This is the outer shell of an oven door. It frames the window, holds the parts behind it and hangs from two hinge arms. The window's air load does not pass through it.

Datum: the centre of its front face; x right, y up.

- Hinge arms, 13 mm square, are welded on the front at y = ±138.5 mm and reach in to x = −115 mm.
- Inside lies a flat guard sheet, 300 mm square, perforated over the middle 234 mm. The parts behind it reach 23.5 mm back from the shell's inner face, apart from the nuts on the studs, a soft lip and the catch.
- Four M6 studs stand inside at x, y = ±144 mm.
- The handle takes two M4 screws at x = 137, y = ±44.5 mm and is pulled with up to 100 N.
- A catch bracket, 80 mm long, is spot-welded inside the right side wall, centred on y = 0. Its magnet holds the door shut and stands 22.5 mm out behind the shell.
- The complete door weighs about 5 kg.
- Outline: within 330 mm square.
- Hands touch it daily; no sharp edges or open corners.
- 400 a year.

A folded box would have four corners to weld and grind on each of 400 doors a year. I draw the shell in one stroke from 1.5 mm DC01, a steel made for drawing, then trim and pierce it. It is enamelled after arms, studs and catch bracket are on.

The pan is 312 mm square and 25 mm deep, so its inside depth is the 23.5 mm that the parts need. Corners have a radius of 8 mm. The front edge has 4.5 mm outside and 3 mm inside, which leaves a flat 303 mm wide for the 300 mm guard sheet.

The window opening is 236 mm square with 10 mm corners, just wider than the perforated field. It leaves a border 38 mm wide for arms, studs and handle.

Trimming and piercing leave the rim and the edge of the window square, with no radius at all, and sharp to the hand. Both are therefore deburred and rounded to 0.5 mm on both sides of the sheet, which leaves 0.5 mm of its thickness flat between the two curves. This is done before welding, as the catch bracket then covers part of the rim.

Two 4.5 mm holes pass the handle's M4 screws. Each carries about 50 N of the pull.

The part in FreeCAD (millimetres):

```python
"""Door pan."""

import FreeCAD as App
import Part
from FreeCAD import Vector

SHEET = 1.5
M4_CLEAR = 4.5
DOOR, DOOR_DEPTH, DOOR_CORNER, DOOR_EDGE = 312, 25, 8, 4.5
WINDOW, WINDOW_R = 236, 10
EASED_R = 0.5  # rim and window edge, both sides of the sheet: hands touch them
HANDLE_X = 137
HANDLE_PITCH = 89
HANDLE_HOLES = [(HANDLE_X, k * HANDLE_PITCH / 2) for k in (-1, 1)]


def disc(d, z0, z1, at):
    x, y = at
    return Part.makeCylinder(d / 2, z1 - z0, Vector(x, y, z0))


def rounded(w, h, r, z0, z1):
    box = Part.makeBox(w, h, z1 - z0, Vector(-w / 2, -h / 2, z0))
    corners = [e for e in box.Edges if e.BoundBox.ZLength > (z1 - z0) / 2]
    return box.makeFillet(r, corners)


door = rounded(DOOR, DOOR, DOOR_CORNER, -DOOR_DEPTH, 0)
top_edges = [e for e in door.Edges if all(abs(v.Z) < 1e-5 for v in e.Vertexes)]
door = door.makeFillet(DOOR_EDGE, top_edges)
bottom = min(door.Faces, key=lambda f: f.CenterOfMass.z)
door = door.makeThickness([bottom], -SHEET, 1e-4)
door = door.cut(rounded(WINDOW, WINDOW, WINDOW_R, -SHEET, 0))
level_edges = [e for e in door.Edges if e.BoundBox.ZLength < 0.1]
rim_edges = [e for e in level_edges if e.BoundBox.ZMax < 0.1 - DOOR_DEPTH]
window_edges = [e for e in level_edges if all(max(abs(v.X), abs(v.Y)) < WINDOW / 2 + 0.1 for v in e.Vertexes)]
door = door.makeFillet(EASED_R, rim_edges + window_edges)
for at in HANDLE_HOLES:
    door = door.cut(disc(M4_CLEAR, -SHEET, 0, at))

result = door
Part.show(result)
```
